Under each of a quadcopter's four motors, a ring of blue light helps the pilot to keep the aircraft in sight; at 60,000 aircraft a year that makes 240,000 rings. Taking the pod's rim as height zero, the ring sits on a rim 17.8 mm across with a 15.7 mm well and a 0.5 mm inner chamfer, and gets its light from a board 0.8 mm thick whose top is at -2.5, with LEDs up to 0.8 mm high and two flats 12.6 mm apart, one of them notched 3 mm wide in its middle for the motor's wires. The motor clamps this board to a 1.1 mm floor, which is open 6.2 mm wide beneath both flats, and its 15 mm bell spins at up to 13,000 rpm from height 0.7 upward.

Blue polycarbonate passes the light and is tough enough for a rim that takes knocks. It is injection moulded.

A spigot of 15.6 mm centres the ring in the well, and a shoulder rests on the chamfered rim. The bore is 15.8 mm, which leaves 0.4 mm round the spinning bell. Below the bell the ring steps inward on a 45° cone to 13.9 mm, so it gathers light from over the LEDs; its lower edge stops 0.9 mm above the board.

The ring needs neither glue nor screws. Two claws, 5 mm wide, pass the board's flats and hook 0.7 mm under it; at the notched flat the claw holds by 1 mm on either side of the notch. Once the motor clamps the board, the ring can't lift. The claws reach 0.95 mm below the board and so stay within the openings of the 1.1 mm floor. The visible band is 2.3 mm high.

The mould sets the width of the opening. The steel that shapes the hooks' upper faces draws up through it, and has to pass the ring's lower edge at the claws' inner corners. An opening of 13.6 mm would leave these corners up to 0.1 mm outside it and trap the steel there; 13.9 mm lets it out.

The part in CadQuery (millimetres):

```python
"""Light ring. Its origin is on the pod's rim. Two claws reach under the lamp board, which the motor clamps"""

import math
import cadquery as cq

DRAFT = 0.7
SLOPE = math.tan(math.radians(DRAFT))
POD_R = 9
RING_H = 2.3
MOTOR_SINK = 2.5
LAMP_BOARD_T = 0.8
LAMP_FLAT = 6.3
CLAW_HALF = 2.5
CLAW_Z = -MOTOR_SINK - LAMP_BOARD_T
BELL_GAP, RIM_CHAMFER = 0.4, 0.5
BELL_R = 7.5
BELL_Z = 3.2

bore, spigot, leg, knee = BELL_R + BELL_GAP, POD_R - 1.2, LAMP_FLAT + 0.1, BELL_Z - MOTOR_SINK - BELL_GAP / 2
mouth = 6.95  # radius of the opening: clears the claws' inner corners, so that the steel over the hooks draws up
claw = [(leg - 0.8, CLAW_Z), (leg, CLAW_Z), (leg + 0.05, -0.9), (POD_R, -0.9), (POD_R, CLAW_Z - 0.95), (leg - 0.8, CLAW_Z - 0.95)]
height = 1 - CLAW_Z
envelope = cq.Solid.makeCone(spigot - 0.1, spigot - 0.1 + SLOPE * height, height, pnt=cq.Vector(0, 0, -height))
claws = (
    cq.Workplane("XZ")
    .polyline(claw).close()
    .extrude(CLAW_HALF, both=True)
    .mirror("YZ", union=True)
    .intersect(cq.Workplane(obj=envelope))
)
part = (
    cq.Workplane("XZ")
    .polyline([(mouth, -MOTOR_SINK + 0.9), (spigot - 0.2, -MOTOR_SINK + 0.9), (spigot, -MOTOR_SINK + 1.1), (spigot, -RIM_CHAMFER), (spigot + RIM_CHAMFER, 0),
               (POD_R - 0.05, 0), (POD_R - 0.12, RING_H - 0.2), (POD_R - 0.3, RING_H), (bore, RING_H), (bore, knee), (mouth, knee - bore + mouth)])
    .close()
    .revolve(360, (0, 0), (0, 1))
    .union(claws)
)

result = part
```
